Two upright spline shafts carry the turning power in a wafer robot's drum. This part holds the ball bearing at the foot of one shaft in the base plate. Heights are from the plate's underside.

- Plate: 12 mm thick, with a 28 mm through hole that widens to 45 mm over the lowest 3 mm. Three M3 threads lie on a 36 mm circle.
- Bearing: 8 x 22 x 7 mm, standing from 5 to 12 mm. Nothing above it holds its outer ring.
- Shaft: its 8 mm end reaches down to 3 mm. A circlip, 13.5 mm over its lugs, is fitted under the bearing from below, after the shaft.

A belt pulls on the shaft at 32.5 mm. At peak torque its runs differ by 1.44 N m / 0.0344 m = 42 N. The shaft turns at up to 330 rpm.

On the bench the robot stands on this plate, so nothing may project below it. We need 800 a year.

The part must centre a bearing in the plate, carry it from below and leave the circlip within reach. I make it a flanged cup, turned from 6061-T6, with spigot and bearing seat cut in one chucking so that they share an axis.

The spigot is 27.97 mm, which leaves 0.03 mm in the plate's hole. The seat is 21.985 mm and 7 mm deep. That light press holds the outer ring, as nothing covers it from above. About 3 mm of wall remains between seat and spigot.

Under the seat the bore narrows to 18 mm. The 2 mm ledge carries the outer ring all round and stays clear of the inner ring. The 13.5 mm circlip passes through the same opening.

The flange is 44 mm across and 3 mm thick, so it fills the recess and ends flush. Its three M3 screws are countersunk, which keeps their heads within the plate too.

The model, in CadQuery:

```python
"""Spline foot. Taken off from below, it leaves a gap through which a belt passes round the spline shaft's end."""

import cadquery as cq

CLEAR = {2: 2.4, 2.5: 2.9, 3: 3.4, 4: 4.5, 5: 5.5, 6: 6.6, 8: 9}
BEARINGS = {"607": (7, 19, 6), "608": (8, 22, 7), "7000": (10, 26, 8), "71801": (12, 21, 5), "6806": (30, 42, 7), "6808": (40, 52, 7), "71813": (65, 85, 10),
            "9008": (90, 106, 8)}
PRESS = 0.015
SLIP = 0.03
BASE_T = 12
SPLINE_RELIEF = 18
SPLINE_FOOT_D, SPLINE_FOOT_T, SPLINE_FOOT_SPIGOT, SPLINE_FOOT_PCD = 44, 3, 28, 36


def profile(*corners):
    """Half the section of a turned piece, from (diameter, z) corners."""
    return cq.Workplane("XZ").polyline([(d / 2, z) for d, z in corners]).close()


def countersink(points, m):
    """For ISO 10642 heads."""
    return points.cskHole(CLEAR[m], 2 * 1.12 * m, 90)


spigot, seat, floor = SPLINE_FOOT_SPIGOT - SLIP, BEARINGS["608"][1] - PRESS, BASE_T - BEARINGS["608"][2]
foot = profile((SPLINE_RELIEF, 0), (SPLINE_FOOT_D, 0), (SPLINE_FOOT_D, SPLINE_FOOT_T), (spigot, SPLINE_FOOT_T), (spigot, BASE_T - 0.5), (spigot - 1, BASE_T),
               (seat + 0.6, BASE_T), (seat, BASE_T - 0.3), (seat, floor), (SPLINE_RELIEF, floor)).revolve(360, (0, 0), (0, 1))
foot = countersink(foot.faces("<Z").workplane(origin=(0, 0, 0)).polarArray(SPLINE_FOOT_PCD / 2, 0, 360, 3), 3)

result = foot
```
